- A see-through lid for an incubator at up to 60 °C. It covers a vertical front and, above it, a slope leaning back 45°.
- Datum: centreline, and the knee line where the cabinet's outer front and slope planes meet.
- Opening: 501 mm wide. It ends at a ledge 260 mm below the knee and at the roof 367.7 mm up the slope.
- The sealing rim lies 12 mm inside the outer planes. Its rubber bulb is 8.5 mm high, wants 2.5 mm of squeeze, and reaches 245.2 mm either side and 256 mm below the knee.
- Screws:
  - hinges, M5: x = ±179 and ±207, 346.3 mm up the slope;
  - strut bracket, M5: x = 226.5, 305.7 and 325.7 mm up;
  - handle, M4: x = ±48, 219 mm below the knee.
- The strut pushes with 120 N. Lid mass: 2.5 kg at most.
- 400 a year.

The squeezed bulb is 6 mm high and the rim lies 12 mm in, so a 6 mm sheet seals and sits flush with the cabinet. In acrylic it weighs 0.62 × 0.497 × 0.006 m³ × 1,190 = 2.2 kg. Glass would weigh 4.6 kg.

One bend follows front and slope without a joint in the view. The sheet is laser-cut flat, heated along a line and bent over a form. The inner radius is 10 mm, generous enough for thick acrylic.

The lid is 497 mm wide, which leaves 2 mm each side and still covers the bulb by 3.3 mm. It ends 256.5 mm below the knee, past the seal but clear of the ledge, and 5 mm short of the roof. The corners are rounded to 5 mm.

Screw holes are 1 mm over size. Between the outer hinge screws acrylic grows about 0.9 mm over 30 K, and a tight hole would start a crack.

CAD program (FreeCAD, mm):

```python
"""Lid, drawn shut in its place on the cabinet.

x = 0 is the centreline, y = 0 the cabinet's outer front plane, with y running back,
and z = 0 the bench. The brief's knee line is at y = 0, z = 435.
"""

import math

import FreeCAD as App
import Part
from FreeCAD import Vector

X, Y, Z = Vector(1, 0, 0), Vector(0, 1, 0), Vector(0, 0, 1)


def grid(xs, ys):
    return [(x, y) for y in ys for x in xs]


def both(v):
    return -v, v


TOP_Z = 695
KNEE_Z = 435
TOP_Y = TOP_Z - KNEE_Z  # the upper front slopes at 45 degrees
SLOPE = App.Placement(Vector(0, TOP_Y, TOP_Z), App.Rotation(X, 45))
SLOPE_NORMAL = SLOPE.Rotation.multVec(Z)
LID_T = 6
LID_X = 248.5
LID_Z = 178.5
LID_GAP = 5
LID_R = 10
HINGE_X = 193
HINGE_RISE = 11
HINGE_SET = HINGE_RISE * math.tan(math.radians(22.5))
LEAF_HOLES = grid(both(14), [26])
LEAF_SCREWS = [SLOPE.multVec(Vector(x + u, HINGE_SET - v, -LID_T)) for x in both(HINGE_X) for u, v in LEAF_HOLES]
PULL_Z = 216
PULL_PITCH = 96
PULL_SCREWS = [Vector(x, LID_T, PULL_Z) for x in both(PULL_PITCH / 2)]
BRACKET = SLOPE * App.Placement(Vector(226.5, -52, 0), App.Rotation())
BRACKET_HOLES = grid([0], both(10))


def holes(points, way, d, depth=5):
    """Cylinders to cut, from points along way."""
    return [Part.makeCylinder(d / 2, depth, p, way) for p in points]


def bend(r):
    """Start, middle and end of the knee's arc of radius r, from the slope down to the upright."""
    outer = LID_R + LID_T
    centre = Vector(-LID_X, outer, KNEE_Z - outer * math.tan(math.radians(22.5)))
    angles = [math.radians(a) for a in (45, 22.5, 0)]
    return [centre + Vector(0, -r * math.cos(a), r * math.sin(a)) for a in angles]


# The section of the bent sheet, at its low x end
top_out = SLOPE.multVec(Vector(-LID_X, -LID_GAP, 0))
top_in = SLOPE.multVec(Vector(-LID_X, -LID_GAP, -LID_T))
low_out = Vector(-LID_X, 0, LID_Z)
low_in = Vector(-LID_X, LID_T, LID_Z)
out_1, out_2, out_3 = bend(LID_R + LID_T)
in_1, in_2, in_3 = bend(LID_R)
section = Part.Wire([
    Part.LineSegment(top_out, out_1).toShape(),
    Part.Arc(out_1, out_2, out_3).toShape(),
    Part.LineSegment(out_3, low_out).toShape(),
    Part.LineSegment(low_out, low_in).toShape(),
    Part.LineSegment(low_in, in_3).toShape(),
    Part.Arc(in_3, in_2, in_1).toShape(),
    Part.LineSegment(in_1, top_in).toShape(),
    Part.LineSegment(top_in, top_out).toShape(),
])

lid = Part.Face(section).extrude(X * (2 * LID_X))
corners = [e for e in lid.Edges if isinstance(e.Curve, Part.Line) and abs(e.Length - LID_T) < 0.01]
lid = lid.makeFillet(5, corners)
lid = lid.cut(
    holes(LEAF_SCREWS, SLOPE_NORMAL, 6, 8)
    + holes([BRACKET.multVec(Vector(x, y, 0)) for x, y in BRACKET_HOLES], -SLOPE_NORMAL, 6, 8)
    + holes(PULL_SCREWS, -Y, 5, 8)
)

result = lid
Part.show(result)
```
